Behind a medical cart, a camera mast folds at a hub. This housing covers the space on the hub's right. x is measured from the centre plane, y backward from the cart's rear face, z from the floor.

- Two steel straps, 24 mm high and 8 thick, end at x 120. Their rear faces are at y 150, at z 753 and 927, with an M5 thread at x 104. A block of 46 × 26 mm under each screw's head clamps the housing.
- Hub cover: side at x 76.
- Shroud below: top at z 732, out to x 173 and y 170. The gap forward to the cart's rear face must be closed.
- Cross bar: 16 mm spigot, 12 long from a shoulder at x 77.3, at y 124, z 970.
- Guard rail: upright 8 mm rod at x 99, y 148, ending at z 970, with an M4 side thread at z 977, reached from the hub's side.
- Loads: knocks, and hands on the rail.
- 30 a year.

The housing joins a curved shell to two straps, a bar and a rail, so it is printed in PA12 as one piece and painted. Its 3 mm shell is open at the bottom, where the powder comes out.

It stands from z 734 to 992 and tapers from x 168 at its foot to x 130 at the top. The inner face is at x 78, 2 mm from the hub cover. A hollow ledge runs forward from the foot to y 1.

Each strap enters through a slot in the inner face. From behind, a pocket takes the clamping block, with 0.5 mm on three sides; the fourth is open toward the hub. The pocket's 3 mm floor lies on the strap, so the screw squeezes plastic against steel. The walls round each pocket run back into the rear skin, and end at its outside. Walls that stop 4 mm inside the rear face, measured at the screw's height, miss the sloping 3 mm skin by up to 2.3 mm, and the pocket then hangs almost wholly on the inner face.

Above z 965 the top is solid. The rail's 8.3 mm socket, 22 mm deep, so keeps 5 mm under it. Its screw goes in from the inner face, with a sunk head. A 40 mm boss holds the cross bar's 16.4 mm socket. The inner face also has a shallow round recess.

The part in build123d (millimetres):

```python
"""Right tower."""

import math
from bisect import bisect
from functools import cache
from build123d import *

X, Y, Z = Vector(1, 0, 0), Vector(0, 1, 0), Vector(0, 0, 1)
SIDES = (1, -1)
CLEARANCE = {2.5: 2.9, 3: 3.4, 4: 4.5, 5: 5.5, 6: 6.6, 8: 9, 10: 11, 12: 13.5, 16: 17.5}
COVER_WALL = 3
SEAM = 2
WAIST_Z = 733
HUB_COVER_X = 76
LATCH_X, LATCH_Z, LATCH_SIZE, STRAP_Y, STRAP = 104, (753, 927), (46, 26), -150, 8
CROSS_BAR, GUARD_RAIL = (-124, 970), (99, -148, 1048)


def at(point, way=Z, along=None):
    """A place whose z points along the way."""
    way = Vector(way)
    return Location(Plane(tuple(point), x_dir=along or (X if abs(way.X) < 0.9 else Y), z_dir=way))


def outline(corners):
    """A face in XY with these corners; a third number rounds its corner."""
    points, edges = [Vector(c[0], c[1]) for c in corners], []
    stops = []
    for k, corner in enumerate(corners):
        here, radius = points[k], corner[2] if len(corner) > 2 else 0
        back, ahead = (points[k - 1] - here).normalized(), (points[(k + 1) % len(points)] - here).normalized()
        half = math.radians(back.get_angle(ahead)) / 2
        stops.append([here + back * (radius / math.tan(half)), here + (back + ahead).normalized() * (radius / math.sin(half) - radius), here + ahead * (radius / math.tan(half))] if radius else [here])
    for stop, following in zip(stops, stops[1:] + stops[:1]):
        edges += [Edge.make_three_point_arc(*stop)] if len(stop) == 3 else []
        edges += [Edge.make_line(stop[-1], following[0])] if (stop[-1] - following[0]).length > 1e-4 else []
    return Face(Wire(edges))


def oblong(x0, y0, x1, y1, radius=0):
    return [(x0, y0, radius), (x1, y0, radius), (x1, y1, radius), (x0, y1, radius)]


def prism(corners, plane, start, end, mode=Mode.ADD):
    """Feature: an outline on a plane, extruded from one offset to another."""
    face = outline(corners) if isinstance(corners, list) else corners
    extrude(plane.offset(start) * face, end - start, dir=plane.z_dir, mode=mode)


def holes(places, diameter, depth, above=0.0):
    """Feature: holes that go down each place's z."""
    add([place * Solid.make_cylinder(diameter / 2, depth + above, Plane.XY.offset(-depth)) for place in places], mode=Mode.SUBTRACT)


def bosses(places, diameter, height):
    """Feature: round bosses under each place."""
    add([place * Solid.make_cylinder(diameter / 2, height, Plane.XY.offset(-height)) for place in places])


def flow(rows, x):
    """The values between rows, on curves that never overshoot them."""
    k = min(max(bisect([r[0] for r in rows], x) - 1, 0), len(rows) - 2)
    step = rows[k + 1][0] - rows[k][0]
    t, out = (x - rows[k][0]) / step, []
    for i in range(1, len(rows[0])):
        rates = [(b[i] - a[i]) / (b[0] - a[0]) for a, b in zip(rows, rows[1:])]
        p, q = [rates[0], *(2 * a * b / (a + b) if a * b > 0 else 0 for a, b in zip(rates, rates[1:])), rates[-1]][k:k + 2]
        out.append((1 + 2 * t) * (1 - t) ** 2 * rows[k][i] + t * (1 - t) ** 2 * step * p + t * t * (3 - 2 * t) * rows[k + 1][i] + t * t * (t - 1) * step * q)
    return out


def steps(start, end, count):
    return [start + (end - start) * k / count for k in range(count + 1)]


def lofted(faces):
    return Solid.make_loft([face.outer_wire() for face in faces])


FRONT = Plane((0, 0, 0), x_dir=X, z_dir=-Y)  # outlines in x and z; offsets run toward -y
GAP = SEAM / 2
TOWER_X, TOWER_DISC = HUB_COVER_X + 2, (-160, 966)  # y and z of the round recess in its inner face
TOWER_ROWS = [(WAIST_Z + GAP, 168, -171, -38), (830, 165, -179, -68), (915, 160, -187, -92), (965, 154, -190, -106), (984, 146, -184, -113), (992, 130, -170, -126)]  # z, outer x, rear, front
RAIL_SCREWS = [at((s * (GUARD_RAIL[0] - 12), GUARD_RAIL[1], 977), X * -s) for s in SIDES]
LATCHES = [at((s * LATCH_X, STRAP_Y - COVER_WALL, z), -Y) for s in SIDES for z in LATCH_Z]


def tower_body(inset):
    sections = []
    for z in [*steps(TOWER_ROWS[0][0] - inset, 965, 16), *([] if inset else [976, 984, 989, 992])]:
        outer, rear, front = flow(TOWER_ROWS, z)
        inner = TOWER_X + inset + max(z - 976, 0) ** 2 / 32
        sections.append(Pos(0, 0, z) * outline([(inner, rear + inset, 8 - inset), (outer - inset - 6, rear + inset, min(32, 0.4 * (front - rear)) - inset), (outer - inset, front - inset, 16 - inset), (inner, front - inset, 8 - inset)]))
    return lofted(sections)


@cache
def make_right_tower():
    """It covers one side of the hub; the latches, its clamping blocks, are screwed to the straps. Here y runs forward, so the brief's y 150 is -150."""
    half_x, half_z = LATCH_SIZE[0] / 2 + 0.5, LATCH_SIZE[1] / 2 + 0.5
    with BuildPart() as room:
        add(tower_body(COVER_WALL))
        for z in LATCH_Z:  # what the room leaves here becomes the pockets' floors and walls, which so run into the sloping skin
            prism(oblong(TOWER_X + 1, z - half_z - 3, LATCH_X + half_x + 3, z + half_z + 3), FRONT, -STRAP_Y, 200, Mode.SUBTRACT)
    with BuildPart() as tower:
        add(tower_body(0))
        prism([(TOWER_X + 4, -70), (163, -70), (172, -1), (TOWER_X + 4, -1)], Plane.XY, WAIST_Z + GAP, WAIST_Z + 19)
        prism([(TOWER_X + 7, -75), (159, -75), (168, -4), (TOWER_X + 7, -4)], Plane.XY, WAIST_Z, WAIST_Z + 16, Mode.SUBTRACT)
        add(room.part, mode=Mode.SUBTRACT)
        for z in LATCH_Z:
            prism(oblong(TOWER_X - 5, z - half_z, LATCH_X + half_x, z + half_z), FRONT, -STRAP_Y + COVER_WALL, 200, Mode.SUBTRACT)
            prism(oblong(TOWER_X - 5, z - 12.5, LATCH_X + 20, z + 12.5), FRONT, -STRAP_Y - STRAP - 0.5, -STRAP_Y, Mode.SUBTRACT)
        holes(LATCHES[:2], CLEARANCE[5], COVER_WALL)
        bosses([at((TOWER_X - 0.5, CROSS_BAR[0] - 6, CROSS_BAR[1] - 2), -X)], 40, 16)
        holes([at((TOWER_X - 0.5, *CROSS_BAR), -X)], 16.4, 12.5)
        holes([at((TOWER_X, *TOWER_DISC), -X)], 40, 1, 1)
        holes([at((GUARD_RAIL[0], GUARD_RAIL[1], 992))], 8.3, 22, 2)
        holes(RAIL_SCREWS[:1], 7.6, 0, 12)
        holes(RAIL_SCREWS[:1], CLEARANCE[4], 18)
    return tower.part


result = make_right_tower()
```
